People open our dust collector's chip drum with two steel hand levers, and each lever needs a comfortable grip. It goes over the last 60 mm of a flat bar, 15 mm wide and 5 mm thick, whose end corners are rounded to 2 mm.

Three pairs of barbs stand on the bar's narrow edges, 10, 20 and 30 mm from where the grip begins. Each is 0.6 mm high, with its steep side facing away from the bar's end.

A hand pushes or pulls with up to 100 N, every time the drum is emptied. The grip must not slide off or turn, and it has to cover the bar's end. It lives in a joinery shop, among wood dust. Plan for 4,000 a year.

A bare 5 mm edge is uncomfortable to push with 100 N, so the grip is a soft sleeve with a closed end. It is injection-moulded in TPE, which stretches over the barbs and then closes behind them.

The slot is 60 mm deep. It measures 15.4 × 5.4 mm at the mouth, so the bar enters easily, and 14.4 × 4.4 mm at the bottom. From about 23 mm in, it squeezes the bar. The same 0.5° taper releases the moulding from its core. Over the barbs the bar is 16.2 mm wide, and they bite 0.5 to 0.7 mm into each side. The flat slot also keeps the grip from turning.

The wall is 2.8 mm thick all along, because outside and slot taper alike. Outside, the grip is 21 × 11 mm at the mouth with 4 mm corners, and the closed end is rounded to 3 mm for the palm.

CAD program (CadQuery, mm):

```python
"""Lever grip. Along z from its mouth; the slot narrows inward and squeezes the handle."""

import cadquery as cq

DRAFT = 1
HANDLE_L = 95
HANDLE_W = 15
HANDLE_T = 5
GRIP_AT = 35
GRIP_WALL = 3

outline = (
    cq.Sketch()
    .rect(HANDLE_W + 2 * GRIP_WALL, HANDLE_T + 2 * GRIP_WALL)
    .vertices()
    .fillet(GRIP_WALL + 1)
)
grip = (
    cq.Workplane("XY")
    .placeSketch(outline)
    .extrude(HANDLE_L - GRIP_AT + GRIP_WALL, taper=DRAFT / 2)
    .faces(">Z")
    .edges()
    .fillet(GRIP_WALL)
)

mouth = cq.Sketch().rect(HANDLE_W + 0.4, HANDLE_T + 0.4).vertices().fillet(1.2)
slot = (
    cq.Workplane("XY")
    .placeSketch(mouth)
    .extrude(HANDLE_L - GRIP_AT, taper=DRAFT / 2)
    .faces(">Z")
    .edges()
    .fillet(0.6)
)

result = grip.cut(slot)
```
